- Covers a drone's deck electronics, which stand up to 23 mm above its rim.
- Datum: rim z = 0; body centre, y forward.
- Rim outline: 290 mm wide, about 637 mm long, pointed at the nose. It rests on sponge, with M3 screws at (±136, -195), (±136, -62), (±136, 172) and (±81, 310).
- Battery, 178 x 120 mm, centred at y = 2, drops through the top; its plug, 82 mm wide, reaches y = 86. A sponge-topped flange round it needs the hood's underside at z = 55.9.
- Filler neck, 80 mm, at y = 296. Its cap, turned by hand, is 107 mm across, with its lower edge at z = 29. A rubber ring, 100 mm across and 1.5 mm thick, is stretched over the neck and lies on the hood, to keep rain and spills out.
- 16 mm button at y = 126; antenna dome and compass on 3 mm screws at (±32, -169), (0, -95) and (±15, -132); 18 mm cable hole at y = -178.
- Sun, rain, fertiliser.
- 300 a year.

At 300 a year a cover this long doesn't repay an injection mould. I vacuum-form it in ASA, which stands sunlight, and rout the openings. The skin is 1.6 mm, and about 1.36 mm at the roof, where forming stretches it.

Forming needs slopes. The half width falls from 145 mm at the rim to 103 mm at the roof, which also sheds water. The side screws would land on that slope, so drafted scallops give each a flat land 1.8 mm thick.

The roof's underside meets the battery flange's sponge, and the opening clears the pack by 1.5 mm a side. At the nose, a round seat 116 mm across lies at z = 22. It is 7 mm below the filler cap, so the cap turns freely. The neck's hole is 85 mm, for 2.5 mm of play. The neck's rubber ring covers that gap and lies on the seat, 7.5 mm wide all round.

The part in CadQuery (millimetres):

```python
"""Hood."""

import math
import cadquery as cq

TANK_TOP, NUT_HEAD = 341, 3
FLOOR_T, DECK_T, FRAME_GAP = 1.5, 1.2, 55
FLOOR_Z = TANK_TOP + NUT_HEAD
FRAME_Z = FLOOR_Z + FLOOR_T
DECK_Z = FRAME_Z + FRAME_GAP
DECK_TOP = DECK_Z + DECK_T
SKIN = 1.6
SHELL_WALL = 1.6
HOOD_LAND = 1.8
GASKET_GAP = 2
THINNED = 0.85  # share of the skin that forming leaves where it stretches most
HOOD_ROOF = THINNED * SKIN
TAIL_CROWN, TAIL_CROWN_R = 10, 300
SHELL_TOP = DECK_TOP + SHELL_WALL
HOOD_Z = SHELL_TOP + GASKET_GAP
WELL_FLANGE_T = 2.5
WELL_Z = DECK_TOP + FRAME_GAP
HOOD_TOP = WELL_Z + WELL_FLANGE_T + GASKET_GAP + HOOD_ROOF
HOOD_H = HOOD_TOP - HOOD_Z
HOOD_ROWS = [  # height, plan, and how many walls the inner face lies inward and downward of it
    (0, (145, -263, 268, 389, 41, 149, 49), 1.1, 0),
    (18, (135, -253, 257, 374, 40, 145, 48), 0.75, 0.5),
    (51, (109, -225, 228, 322, 38, 130, 45), 0.5, 0.85),
    (HOOD_H, (103, -218, 140, 240, 80, 140, 60), 0.4, THINNED)]
HOOD_SCREWS = [(s * x, y, 90 - s * a) for x, y, a in ((136, -195, 90), (136, -62, 90), (136, 172, 90), (81, 310, 40)) for s in (-1, 1)]  # x, y, outward bearing
SCALLOP_R, SCALLOP_DRAFT, SCALLOP_FLARE = 5.5, 12, 30
NECK_Y = 296
NECK_D = 80
NECK_PLAY = 5
CAP_SEAT_R, CAP_SEAT_H = 58, 22
BUTTON_Y, BUTTON_D = 126, 16
DOME_Y = -137
DOME_WAY = (0, -178, 18)
DOME_SCREWS = [(-32, -32), (32, -32), (0, 42)]
COMPASS_Y, COMPASS_SCREWS = 5, [(-15, 0), (15, 0)]
BATTERY_Y, BATTERY_W, BATTERY_L, BATTERY_R = 2, 178, 120, 12
BATTERY_FRONT = BATTERY_Y + BATTERY_L / 2
BAY_HALF = 53
BAY_FRONT = 91
CLEAR = {3: 3.4, 4: 4.5, 5: 5.5, 6: 6.6, 8: 9}


def tan(degrees):
    return math.tan(math.radians(degrees))


def outline(corners, inset=0.0, z=0.0):
    """A wire from corners (x, y, radius), given counter-clockwise, with every side moved inward by inset."""
    points = [cq.Vector(x, y, z) for x, y, _ in corners]
    edges, ends = [], []
    for k, point in enumerate(points):
        a, b = (point - points[k - 1]).normalized(), (points[(k + 1) % len(points)] - point).normalized()
        turn = math.atan2(a.cross(b).z, a.dot(b))
        inward = cq.Vector(-(a + b).y, (a + b).x, 0).normalized()
        point = point + inward * (inset / math.cos(turn / 2))
        radius = corners[k][2] - math.copysign(1, turn) * inset
        reach = radius * math.tan(abs(turn) / 2)
        middle = point + inward * (math.copysign(radius, turn) * (1 / math.cos(turn / 2) - 1))
        ends.append((point - a * reach, middle, point + b * reach))
    for (start, middle, end), (following, _, _) in zip(ends, ends[1:] + ends[:1]):
        edges.append(cq.Edge.makeThreePointArc(start, middle, end))
        if (following - end).Length > 1e-6:
            edges.append(cq.Edge.makeLine(end, following))
    return cq.Wire.assembleEdges(edges)


def mirrored(half):
    """The corners of a symmetric outline from those of its right half, given upward."""
    return [*half, *[(-c[0], *c[1:]) for c in reversed(half) if c[0]]]


def boat(plan, inset=0.0, z=0.0):
    half, tail, shoulder, nose, r_tail, r_shoulder, r_nose = plan
    return outline(mirrored([(0, tail, TAIL_CROWN_R), (half, tail + TAIL_CROWN, r_tail), (half, shoulder, r_shoulder), (0, nose, r_nose)]), inset, z)


def well_plan(grow, bay_grow, z=0.0):
    """The battery's outline with the connector bay ahead of it."""
    half, back, front, bay, tip = BATTERY_W / 2 + grow, BATTERY_Y - BATTERY_L / 2 - grow, BATTERY_FRONT + grow, BAY_HALF + bay_grow, BAY_FRONT + bay_grow
    return outline(mirrored([(half, back, BATTERY_R + grow), (half, front, BATTERY_R + grow), (bay, front, 4), (bay, tip, 6 + bay_grow)]), z=z)


def bore(d, depth, z, *places):
    """Holes that run down from each place."""
    return cq.Workplane("XY", origin=(0, 0, z)).pushPoints(places).circle(d / 2).extrude(-depth)


def hood_form(wall=0.0, below=0.0):
    """The hood as a solid, or with wall the room under it."""
    sections = [boat(plan, inward * wall, z - down * wall) for z, plan, inward, down in HOOD_ROWS]
    if below:
        sections = [boat(HOOD_ROWS[0][1], HOOD_ROWS[0][2] * wall - 0.55 * below, -below), *sections]
    form = cq.Workplane(obj=cq.Solid.makeLoft(sections, True))

    thin = THINNED * wall
    cone = cq.Solid.makeCone(CAP_SEAT_R + thin, CAP_SEAT_R + thin + HOOD_H * tan(10), HOOD_H, cq.Vector(0, NECK_Y, CAP_SEAT_H - thin))
    seat = cq.Workplane(obj=cone).edges("<Z").fillet(3.5)
    skins = form.val().Shells() + seat.val().Shells()

    def on_rim(edge):
        """Whether an edge lies where the seat breaks through the hood's surface."""
        middle = cq.Vertex.makeVertex(*edge.positionAt(0.5).toTuple())
        return all(middle.distance(skin) < 0.01 for skin in skins)

    form = form.cut(seat).edges().filter(on_rim).fillet(3.5 - thin)

    tip = SCALLOP_R / math.sin(math.radians(SCALLOP_FLARE))
    vee = [(-tip, 0, SCALLOP_R), (30, -(30 + tip) * tan(SCALLOP_FLARE), 4), (30, (30 + tip) * tan(SCALLOP_FLARE), 4)]
    foot = outline(vee, -thin, 0 if wall else HOOD_LAND)
    head = outline(vee, -HOOD_H * tan(SCALLOP_DRAFT) - thin, HOOD_H)
    scallop = cq.Workplane(obj=cq.Solid.makeLoft([foot, head], True)).edges("<Z").fillet(2.3 + wall / 2).val()
    return form.cut(cq.Compound.makeCompound(
        [scallop.moved(cq.Location((x, y, 0), (0, 0, 1), bearing)) for x, y, bearing in HOOD_SCREWS]))


TOP_HOLES = [(x, DOME_Y + y) for x, y in DOME_SCREWS] + [(x, DOME_Y + COMPASS_Y + y) for x, y in COMPASS_SCREWS]

hood_opening = cq.Solid.extrudeLinear(well_plan(1.5, -1, HOOD_H + 1), [], cq.Vector(0, 0, -3 * SKIN))

result = (
    hood_form()
    .cut(hood_form(SKIN, 1))
    .cut(cq.Workplane(obj=hood_opening))
    .cut(bore(NECK_D + NECK_PLAY, 3 * SKIN, CAP_SEAT_H + 1, (0, NECK_Y)))
    .cut(bore(BUTTON_D, 2 * SKIN, HOOD_H, (0, BUTTON_Y)))
    .cut(bore(DOME_WAY[2], 2 * SKIN, HOOD_H, DOME_WAY[:2]))
    .cut(bore(CLEAR[3], 2 * SKIN, HOOD_LAND, *[(x, y) for x, y, _ in HOOD_SCREWS]))
    .cut(bore(CLEAR[3], 2 * SKIN, HOOD_H, *TOP_HOLES))
)
```
